Screws slide in single file down a curved ramp round a vibrating bowl. Two rails keep them in line; this is the one on the bowl's side.

Radii are from the bowl's axis, heights from its underside, angles anticlockwise from the right.

- The ramp is a stainless 304 strip, 12 mm wide, on a middle radius of 140 mm. Its surface is at 103.5 mm at 180°, 100 at 90°, 97 at 80°, 63 at 30° and 60.2 at 20°, with even slopes between.
- The rails leave 5.4 mm clear, centred on the strip. The outer rail mirrors this one.
- At the top, a stainless tab ends at 135.25 mm radius, from 175° to 181°. The rail is joined to it.
- At 20° the screws enter a mouth 7.2 mm wide.
- Screws are 5 mm thick and 25 mm long. A second one lying beside the first must roll off the ramp.
- Make 120 a year.

The rail must guide one screw and give a second one no place to lie. Round wire does this better than a wall: 2 mm stainless 304, rolled to a helix and welded to the strip, left bare.

The wire runs at 136.3 mm radius. Its outer side then lies at 137.3 mm, 2.7 mm from the channel's middle, and its inner side at 135.3 mm, against the tab. The channel leads into the 7.2 mm mouth with 0.9 mm to spare on each side.

The wire's top is only about 2 mm above the strip. A second screw that leans on the first and on the wire has its centre 4.6 mm from the channel's middle. The wire's crown is at 3.7 mm, so the screw rolls off over the wire. Beside the wire its centre would come to 6.9 mm, past the strip's edge at 6 mm, and it drops.

Along its 160° the wire follows the strip's four slopes: about 1°, 7°, 16° and 7°.

The part in build123d (millimetres):

```python
"""Inner ramp rail."""

import math
from collections import namedtuple
from build123d import *

SIDES = {"left": -1, "right": 1}
SUB_AT = {"left": (-574, 100, 107), "right": (579, 121, 137)}
BOWL_AT = {"left": (-579, 121), "right": (590, 140)}
TOP_FRAME_Z = (167, 175)
Coil = namedtuple("Coil", "r z start sweep rise")  # a helix from its lower end; the sweep is negative for clockwise
SEAM = 0.1
SELECTOR_STEP = 0.7
RAMP_TOP = 103.5
RAMP_END = 20
RAMP_T = 3
RAMP_RAIL_D, RAMP_GAUGE = 2, 7.4  # one screw fills the rails; a second one lies outside a rail's crown, and rolls off
RAMP_KNEES = [(30, 63), (80, 97), (90, 100)]  # angle and height at which its slope changes
TRACK_Z = (365, 377)
GROOVE = {"left": (8.4, 5), "right": (5.4, 5.5)}
DRIVES = {side: Pos(*BOWL_AT[side], SUB_AT[side][2]) for side in SIDES}
BOWLS = {side: DRIVES[side] * Pos(0, 0, TOP_FRAME_Z[1]) for side in SIDES}
OUTLET_Z = {side: tuple(z - BOWLS[side].position.Z for z in TRACK_Z) for side in SIDES}
RAMP_R, RAMP_FOOT = BOWL_AT["right"][1], OUTLET_Z["right"][1] - GROOVE["right"][1] + SELECTOR_STEP


def wind(section, coil, mode=Mode.ADD):
    """Sweeps a section, drawn about its middle, upward along a coil."""
    path = Edge.make_helix(coil.rise * 360 / abs(coil.sweep), coil.rise, coil.r, center=(0, 0, coil.z), lefthand=coil.sweep < 0)
    steps, start = math.ceil(abs(coil.sweep) / 90), Rot(0, 0, coil.start)
    path = Wire([path.trim(k / steps, (k + 1) / steps) for k in range(steps)])
    sweep(start * (Plane.XZ * Pos(coil.r, coil.z) * section), start * path, is_frenet=True, mode=mode)


def ramp_coils(edge=0):
    """The stretches of the ramp's strip, or of the wire on its inner (-1) or outer (1) edge, from the foot upward."""
    r, lift = RAMP_R + edge * RAMP_GAUGE / 2, RAMP_RAIL_D / 2 + SEAM if edge else -RAMP_T / 2
    knees = [(RAMP_END, RAMP_FOOT), *RAMP_KNEES, (180, RAMP_TOP)]
    return [Coil(r, low + lift, start, end - start, high - low) for (start, low), (end, high) in zip(knees, knees[1:])]


edge = -1

wire = Circle(RAMP_RAIL_D / 2)
with BuildPart() as part:
    for coil in ramp_coils(edge):
        wind(wire, coil)

result = part.part
```
